We want the moving plate of a router's vertical axis, 60 a year. Heights are from the cutter's tip, x from the centre.

Behind it, in one plane, are four guide blocks at x ±62, heights 305 and 385, each with M5 threads 6 deep on 32 (x) × 36. The left pair's inner edges, at x −40, set its sideways position. Between them is a 72 wide nut bracket, M6 at x ±29, heights 300 and 318.

In front goes a spindle plate, 140 to 350 high: M6 at x ±74.5, heights 157, 245 and 333, and 6 mm dowels at x ±60, height 200. Oil tubes cross at x ±93, height 360, and x 0, height 331.

A cover 208 wide inside takes M5 at heights 170 and 400. A buffer (height 426) and stop (427) wait 7.5 ahead of the blocks. The cutter sees 300 N sideways.

Everything here hangs on flat faces and hole positions, so the plate is milled from 6061 in two set-ups, with two more for the threads in its edges. It is 208 mm wide to fill the cover, and 15 mm thick, which centres its top edge under the buffer and stop. That edge is at 425 mm, 1 mm below the buffer.

Bending is worst at the lowest row of block screws, 287 mm above the tip: 300 × 287 = 86 N m. A sideways force bends the plate edgewise, and with four counterbores taken out, the section carries that at about 1 N/mm². The same force from the front or back would bend it through its thickness, at about 13 N/mm².

Two ridges, 2 mm high, run down the back. They hold the nut bracket with 0.1 mm of play, and the outer flank of the left one meets the guide blocks' edges. Counterbores 6.3 mm deep let M5 × 14 screws enter the blocks by 5.3 mm, short of their 6 mm limit. The dowel holes are reamed blind, the oil tubes get 9 mm holes, and the cover's M5 threads are in the edges.

The model, in CadQuery:

```python
"""Slide plate. z is from the floor, with the cutter's tip at 960; +y is to the back, with the guide blocks' faces at -460."""

import cadquery as cq

SIDES = (1, -1)
CLEAR = {3: 3.4, 4: 4.5, 5: 5.5, 6: 6.6, 8: 9, 10: 11}  # ISO 273, medium
SINK = {4: 7.5, 5: 9.5, 6: 11, 8: 14}  # counterbores for ISO 4762
PITCH = {3: 0.5, 4: 0.7, 5: 0.8, 6: 1, 8: 1.25, 10: 1.5, 12: 1.75, 20: 2.5}
DOWEL = 6
DOWEL_L = 20


def spaced(count, step, middle=0):
    return [middle + (k - (count - 1) / 2) * step for k in range(count)]


def grid(xs, zs):
    """Every point with these coordinates; a single number stands for a list of one."""
    xs, zs = (v if isinstance(v, (list, tuple)) else [v] for v in (xs, zs))
    return [(x, z) for x in xs for z in zs]


def both(value, middle=0):
    return [middle - value, middle + value]


RAIL_20 = dict(w=20, h=17.5, m=5, hole=6, sink=8.5, block_w=44, block_h=30, block_l=77.5, along=36, across=32, tap=6)
BLOCK_SINK = 6.3
BEAM_TUBE = (150, 250, 8, 12)
BEAM_Y = -275
BEAM_FRONT = BEAM_Y - BEAM_TUBE[0] / 2
X_SEAT = (10, 25)
X_RAIL_Y = BEAM_FRONT - X_SEAT[0]
HEAD_W = 208
CARRIAGE_Y = X_RAIL_Y - RAIL_20["block_h"]
CARRIAGE_T = 40
Z_RAIL_Y = CARRIAGE_Y - CARRIAGE_T
Z_RAIL_X = both(62)
Z_BLOCK_Z = [1265, 1345]
REGISTER = 2
REGISTER_PLAY = 0.1
BEARING_BLOCK = (72, 52)
NUT_Z = 1246
NUT_L = 50
NUT_FLANGE = (58, 44, 10)
NUT_BRACKET_SCREWS = grid(both(29), [1260, 1278])
Z_OIL_WAYS = grid(both(93), 1320)
Z_OIL_HOLE = 9
NUT_OIL_Z = NUT_Z + NUT_L - NUT_FLANGE[2] / 2
SLIDE_Y, SLIDE_T, SLIDE_Z = Z_RAIL_Y - RAIL_20["block_h"], 15, (1095, 1385)
SLIDE_FRONT = SLIDE_Y - SLIDE_T
ADAPTER_Z = 1205
ADAPTER_SCREWS = grid(both(74.5), spaced(3, 88, ADAPTER_Z))
ADAPTER_DOWELS = grid(both(60), 1160)
HEAD_SCREW_Z = [1130, 1360]


def block(x, y, z):
    """A box between two values on each axis."""
    return cq.Workplane(origin=(x[0], y[0], z[0])).box(x[1] - x[0], y[1] - y[0], z[1] - z[0], centered=False)


def block_pattern(middles, step):
    return [v for m in middles for v in both(step / 2, m)]


Z_BLOCK_SCREWS = grid(block_pattern(Z_RAIL_X, RAIL_20["across"]), block_pattern(Z_BLOCK_Z, RAIL_20["along"]))
CARRIAGE_SINK, REGISTER_W = 7, BEARING_BLOCK[0] + REGISTER_PLAY

plate = block(both(HEAD_W / 2), (SLIDE_FRONT, SLIDE_Y), SLIDE_Z)
for span in ((Z_RAIL_X[0] + RAIL_20["block_w"] / 2, -REGISTER_W / 2), (REGISTER_W / 2, REGISTER_W / 2 + 3)):
    plate = plate.union(block(span, (SLIDE_Y, SLIDE_Y + REGISTER), SLIDE_Z))

front = cq.Workplane("XZ", origin=(0, SLIDE_FRONT, 0))
plate = (
    plate.copyWorkplane(front)
    .pushPoints(Z_BLOCK_SCREWS)
    .cboreHole(CLEAR[5], SINK[5], BLOCK_SINK, SLIDE_T)
    .copyWorkplane(front)
    .pushPoints(NUT_BRACKET_SCREWS)
    .cboreHole(CLEAR[6], SINK[6], CARRIAGE_SINK, SLIDE_T)
    .copyWorkplane(front)
    .pushPoints(ADAPTER_SCREWS)
    .hole(6, SLIDE_T)
    # Blind and reamed, with the drill a little deeper.
    .copyWorkplane(front)
    .pushPoints(ADAPTER_DOWELS)
    .cboreHole(DOWEL - 0.2, DOWEL, DOWEL_L / 2, DOWEL_L / 2 + 2)
    .copyWorkplane(front)
    .pushPoints(Z_OIL_WAYS + [(0, NUT_OIL_Z)])
    .hole(Z_OIL_HOLE, SLIDE_T)
)

# A blind thread, with the tap drill three pitches deeper.
for side in SIDES:
    end = cq.Plane(origin=(side * HEAD_W / 2, SLIDE_Y - SLIDE_T / 2, 0), xDir=(0, 0, 1), normal=(side, 0, 0))
    plate = (
        plate.copyWorkplane(cq.Workplane(end))
        .pushPoints([(z, 0) for z in HEAD_SCREW_Z])
        .cboreHole(round(5 - PITCH[5], 1), 5, 10, 10 + 3 * PITCH[5])
    )

result = plate
```
